This part joins a grapple's round neck to the flat top of its head, and is also the end stop when the grapple tips along the log. Datum: neck axis and the part's upper face. The neck stands on it with a 106 mm shoulder and a 96 mm pilot that goes right through. Below is a flat of 220 (x) by 147 mm, with four M16 bolts at 184 by 88, under 30 mm washers. The pivot pin, parallel to x, is 105 mm above the upper face. Two 20 mm fork plates hold it, between 55 and 75 mm from the centre on each side. At 50° either way their flat heels come down at 45° to the upper face, meeting it 66 mm out in y and 4 mm down, with 13 kN between them. We build 200 grapples a year.

The heels decide the edges. A square corner would meet them on a line and bruise, so both long edges get an 8 mm, 45° bevel: an 11 mm wide face on which the heels land flat. With two 20 mm forks that is 13 kN / (2 × 20 × 11.3) = 29 MPa.

I cut the blank from 15 mm S355 by plasma, 218 x 140 mm with 10 mm corners, so that it stays on the flat below. The pilot hole, the bolt holes and both bevels are then machined in one set-up, because the stops have to sit evenly about the neck.

The pilot hole is 96.4 mm, a slip fit for welding. The bolts are far enough out along x that their washers clear the forks' outer faces by 2 mm.

CAD program (CadQuery, mm):

```python
"""Neck flange. The underside is z = 0, so the brief's datum, the upper face, is at z = 15; the neck's axis is the z axis."""

import cadquery as cq

WELD_GAP = 0.4  # on the diameter of what is welded into a cut hole
FLANGE_LENGTH = 218
FLANGE_T = 15
FLANGE_BOLTS_X = 184
FLANGE_WIDTH = 140
FLANGE_CORNER_R = 10
FLANGE_BOLTS_Y = 88
FLANGE_HOLE_D = 17.5
FLANGE_BEVEL = 8  # the stop heels land flat on it
PILOT_D = 96

bevels = (
    cq.Workplane("YZ")
    .pushPoints([(-FLANGE_WIDTH / 2, FLANGE_T), (FLANGE_WIDTH / 2, FLANGE_T)])
    .polygon(4, 2 * FLANGE_BEVEL)
    .extrude(FLANGE_LENGTH / 2, both=True)
)

flange = (
    cq.Workplane("XY")
    .box(FLANGE_LENGTH, FLANGE_WIDTH, FLANGE_T, centered=(True, True, False))
    .edges("|Z")
    .fillet(FLANGE_CORNER_R)
    .cut(bevels)
    .faces(">Z")
    .workplane(origin=(0, 0, FLANGE_T))
    .hole(PILOT_D + WELD_GAP)
    .rarray(FLANGE_BOLTS_X, FLANGE_BOLTS_Y, 2, 2)
    .hole(FLANGE_HOLE_D)
)

result = flange
```
